Grinding dust must stay out of the control cabinet on our welding positioner. The cabinet's front is a flat, painted steel rim, 580 × 540 mm outside and 22 mm wide all round. The door is a folded tray of the same outside size. Its 2 mm edge faces the outermost strip of the rim, and with the door locked 2 mm of gap remains between them.

Please design what closes that gap. The door is opened for service a few times a month, by one cam lock on the right, with hinges on the left, so the closing force must stay low. There is no oil or water jet, only dust and a fan's slight pressure. One per cabinet, 20 a year.

The gap is 2 mm and the lock pulls at one point only, so the seal must be soft. I choose foam, 3 mm thick: the door squeezes it by a third, which takes up waviness in rim and door without a hard push.

It is one frame, 580 × 540 mm outside, cut by laser from self-adhesive sheet. At 20 a year that needs no tool, and a frame in one piece has no joints at the corners, where strips would leak.

The frame is 10 mm wide and starts at the rim's outer edge, because the door's 2 mm edge lands there. The other 8 mm give the adhesive a hold, and catch an edge that stands slightly inward. Outward there is nothing to spare: if the door hangs 1 mm to one side, the edge on that side keeps only 1 mm of foam under it, and at 2 mm it misses the seal. So hang the door flush with the rim within 1 mm. The outer corners have a 2 mm radius and the inner ones 8, so the corners do not tear when the frame is peeled and laid.

CAD program (build123d, mm):

```python
"""Door seal."""

from math import dist
from build123d import *

LEAD_IN = 1
NOTCH_W, NOTCH_TO, NOTCH_H, NOTCH_R = 10.5, 37.5, 13, 3.5  # notches for a pin's peg; the seal has none
SHEET = 2
CABINET_W = 580
CABINET_H = 540
SEAL_W = 10
SEAL_T = 3


def plate(outline, thickness, holes=(), bores=(), notches=()):
    """A flat piece on z = 0. Holes and bores are (place, diameter); bores are machined, with a lead-in at each end. Notches are the bores that take a pin's peg, from either face."""
    with BuildPart() as piece:
        with BuildSketch():
            add(outline)
            for place, d in (*holes, *bores):
                with Locations(place):
                    Circle(d / 2, mode=Mode.SUBTRACT)
        extrude(amount=thickness)
        if mouths := [e for e in piece.edges().filter_by(GeomType.CIRCLE) if any(abs(e.radius - d / 2) < 0.01 and dist(tuple(e.arc_center)[:2], at) < 0.01 for at, d in bores)]:
            chamfer(mouths, LEAD_IN)
        for place in notches:
            with BuildSketch(Plane.XY, Plane.XY.offset(thickness)):
                with Locations(place):
                    RectangleRounded(NOTCH_TO, NOTCH_W, NOTCH_R, align=(Align.MIN, Align.CENTER))
            extrude(amount=NOTCH_H, both=True, mode=Mode.SUBTRACT)
    return piece.part


width = SEAL_W
thickness = SEAL_T

with BuildSketch() as outline:
    RectangleRounded(CABINET_W, CABINET_H, SHEET)
    RectangleRounded(CABINET_W - 2 * width, CABINET_H - 2 * width, 8, mode=Mode.SUBTRACT)

result = plate(outline.sketch, thickness)
```
